A hobby servo turns a distance sensor on the nose of a small robot car, and this part joins the two. Take the pan axis and the top face of the servo's two-arm horn as datum. The horn has 1.4 mm holes 5.5 mm to each side, arms 4.2 mm wide, and a central screw whose head is 3.2 mm across and 1.3 mm high. It fits its shaft only in steps of 18°, yet the sensor must end up looking straight ahead. The sensor's upright board carries two M2 nuts, 4.35 mm across, on its back: 9.2 mm to each side, 7.4 mm up, with their faces 8.4 mm ahead of the axis. The moving head weighs about 9 g, and a pupil may block it against the servo's 0.05 N·m. Any mould must do without slides. One goes in each of 3,000 cars a year.

The horn can sit up to 9° off, half of its 18° step, so the joint needs trim. The mount turns round the head of the horn's own screw in a 3.3 mm hole, and two curved slots allow 10° each way. Two tapping screws of 1.7 mm through the slots into the horn's holes then clamp it. With the head blocked, each resists 0.05/0.011 = 4.5 N; whether the clamping holds that without slipping is to be tested.

The part is moulded in ABS. A flat bar 1.5 mm thick and 6 mm wide lies on the horn. From it two arms run forward to upright pads, each 6 mm wide, whose faces meet the nuts 8.4 mm ahead of the axis.

A round hole through an upright pad would need a slide in the mould. Each pad has a 2.2 mm slot open at the top instead, which the mould draws straight out. The sensor's screws pass through it 7.4 mm up.

A rib 1.1 mm thick and 3 mm high behind each pad stiffens it against a push on the sensor.

The model, in CadQuery:

```python
"""Head mount. Lies on the servo's horn, on z = 0, and turns about the horn screw's head until two screws clamp it. The ranger is screwed to its two pads."""

from math import cos, radians, sin, tan
import cadquery as cq

DRAFT = 1
M2_CLEAR = 2.2
SOLDER_NUT_D = 4.35
SOLDER_NUT_H = 2
TYRE_D = 32
MOTOR_H = 10
AXLE_Z = TYRE_D / 2
LOWER_TOP = AXLE_Z - MOTOR_H / 2
SERVO_POST_L = 16
SERVO_UP = 5.2
SERVO_COLLAR = 2.5
SPLINE_H = 3
HORN_TOP = 2.4
HORN_ARM_W = 4.2
HORN_HOLE_R = 5.5
SERVO_Z = LOWER_TOP + SERVO_POST_L
SPLINE_TOP = SERVO_Z + SERVO_UP + SERVO_COLLAR + SPLINE_H
RANGER_AHEAD = 10.4
RANGER_NUT_X, RANGER_NUT_DOWN = 9.2, 2  # behind the transducers
MOUNT_T, MOUNT_BAR_W, MOUNT_PAD_W, MOUNT_RIB_T, MOUNT_RIB_H, MOUNT_PIVOT_D = 1.5, 6, 6, 1.1, 3, 3.3
TRIM = 10
TRIM_SCREW_D = 1.7
RANGER_Z, MOUNT_Z = 49.5, SPLINE_TOP + HORN_TOP

screw_z, bar = RANGER_Z - RANGER_NUT_DOWN - MOUNT_Z, MOUNT_BAR_W / 2
lean = (screw_z - MOUNT_T) * tan(radians(DRAFT / 2))
front, inner, outer = SOLDER_NUT_H - RANGER_AHEAD - lean, RANGER_NUT_X - MOUNT_PAD_W / 2, RANGER_NUT_X + MOUNT_PAD_W / 2

plate = (
    cq.Workplane("XY")
    .polyline([(0, -bar), (inner - bar, -bar), (inner, -2 * bar), (inner, front), (outer, front), (outer, -bar), (HORN_HOLE_R + HORN_ARM_W / 2, bar), (0, bar)])
    .close()
    .extrude(MOUNT_T)
)

# curved slot for the clamping screw
slot_in, slot_out = HORN_HOLE_R - (TRIM_SCREW_D + 0.2) / 2, HORN_HOLE_R + (TRIM_SCREW_D + 0.2) / 2
c, s = cos(radians(TRIM)), sin(radians(TRIM))
trim_slot = (
    cq.Workplane("XY")
    .moveTo(slot_in * c, -slot_in * s)
    .threePointArc((slot_in, 0), (slot_in * c, slot_in * s))
    .tangentArcPoint((slot_out * c, slot_out * s), relative=False)
    .threePointArc((slot_out, 0), (slot_out * c, -slot_out * s))
    .tangentArcPoint((slot_in * c, -slot_in * s), relative=False)
    .close()
    .extrude(MOUNT_T)
)

pad_t = MOUNT_T + 2 * lean
pad = (
    cq.Workplane("XY", origin=(RANGER_NUT_X, front + pad_t / 2, MOUNT_T))
    .rect(MOUNT_PAD_W, pad_t)
    .extrude(screw_z + SOLDER_NUT_D / 2 - MOUNT_T, taper=DRAFT / 2)
)

rib = (
    cq.Workplane("YZ")
    .workplane(offset=RANGER_NUT_X)
    .polyline([(front + MOUNT_T, MOUNT_T), (0, MOUNT_T), (front + MOUNT_T, MOUNT_T + MOUNT_RIB_H)])
    .close()
    .extrude(MOUNT_RIB_T / 2, both=True)
)

# screw slot, open at the pad's top
screw_slot = (
    cq.Workplane("XZ")
    .center(RANGER_NUT_X, screw_z + SOLDER_NUT_D / 4)
    .slot2D(SOLDER_NUT_D / 2 + M2_CLEAR, M2_CLEAR, 90)
    .extrude(RANGER_AHEAD)
)

half = plate.cut(trim_slot).union(pad).union(rib).cut(screw_slot)
pivot = cq.Workplane("XY").circle(MOUNT_PIVOT_D / 2).extrude(MOUNT_T)
mount = half.union(half.mirror("YZ")).cut(pivot)

result = mount
```
